- Turns a closing cam's push into the stroke that shuts three vacuum contacts. Two of these share one hub.
- Datum: the hub's axis, seen from the front with the breaker closed; x right, z up.
- The bronze hub is 22 mm across; its collar keeps the plates' inner faces 11 mm apart.
- At (21.2, 33.9) a 10 mm pin carries the cam roller between the plates, and a latch roller behind them.
- At (16.0, −57.8) a 10 mm pin drives a bar between the plates, and links outside them. The links' inner faces are 24 mm apart.
- By estimate the cam roller takes 4.2 kN, and the latch roller 2.2 kN, 19 mm behind the hub's middle.
- The lever swings 36° clockwise to open. The cam shaft's axis is at (67, 0), with a 34 mm collar to clear.
- 10,000 operations, −40 to +40 °C, 1,200 a year.

Each plate is a flat bell crank, with arms of 40 and 60 mm set 132.5° apart by the two pins. I laser-cut it from S355 and ream its holes in a jig, so that both plates line up.

There are 6.5 mm between the hub's collar and the outer links. A 6 mm plate uses that and leaves 0.5 mm to run.

The hub end has a radius of 17 mm, and the arms taper to 11 mm at the pins. The weakest place is the ring round the hub, 6 mm wide. The latch roller overhangs, so the rear plate takes 2,200 × 27.5 / 17 = 3,560 N. At 40 mm that bends the ring with 142,400 / 843 mm³ = 169 MPa. S355 yields at 355 MPa; the latch's blow is still to be tested.

With the breaker open, the roller's eye comes within about 5 mm of the cam shaft's collar, so it can't be much larger.

The model, in build123d:

```python
"""Output lever, drawn flat: the datum's z is y here, and the thickness lies along z."""

import math
from build123d import *

def polar(radius, angle, centre=(0, 0)):
    return (centre[0] + radius * math.cos(math.radians(angle)), centre[1] + radius * math.sin(math.radians(angle)))


def bearing(start, end):
    return math.degrees(math.atan2(end[1] - start[1], end[0] - start[0]))


def aside(offset, radius):
    return math.degrees(math.asin(offset / radius))


BOX_L = 900
PIN_D = 10
SWING, OVERSHOOT = 36, 5  # from the latch to the open stop, and to the one beyond
BAR_ARM = 60
BAR_ANGLE = (SWING - OVERSHOOT) / 2 - 90
HUB_R = 17
EYE_R = 11
LEVER_T = 6
HUB_D = 22
BAR_PIN = polar(BAR_ARM, BAR_ANGLE)
ROLLER_ARM = 40
ROLLER_ANGLE = 58


def facing_up(wire):
    face = Face(wire)
    return face if face.normal_at().Z > 0 else -face


def web(*discs):
    """The outline of a belt round discs (centre, radius), listed anticlockwise."""
    pairs = list(zip(discs, discs[1:] + discs[:1]))
    normals = [bearing(a[0], b[0]) - 90 + aside(a[1] - b[1], math.dist(a[0], b[0])) for a, b in pairs]
    edges = []
    for k, ((centre, radius), (next_centre, next_radius)) in enumerate(pairs):
        wrap = (normals[k] - normals[k - 1]) % 360
        edges.append(Edge.make_three_point_arc(*(polar(radius, normals[k - 1] + wrap * f, centre) for f in (0, 0.5, 1))))
        edges.append(Edge.make_line(polar(radius, normals[k], centre), polar(next_radius, normals[k], next_centre)))
    return facing_up(Wire(edges))


def arm(hub, end, at):
    return web(((0, 0), hub), (at, end))


def drill(places, diameter, depth=None, plane=Plane.XY):
    """Holes square to a plane, through the piece or as deep as that to either side."""
    with Locations(*[plane.location * Pos(*place) for place in places]):
        Cylinder(diameter / 2, 2 * (depth or BOX_L), mode=Mode.SUBTRACT)


short_arm = polar(ROLLER_ARM, ROLLER_ANGLE)

with BuildPart() as plate:
    extrude(arm(HUB_R, EYE_R, BAR_PIN), LEVER_T)
    extrude(arm(HUB_R, EYE_R, short_arm), LEVER_T)
    drill([(0, 0)], HUB_D)
    drill([BAR_PIN, short_arm], PIN_D)

result = plate.part
```
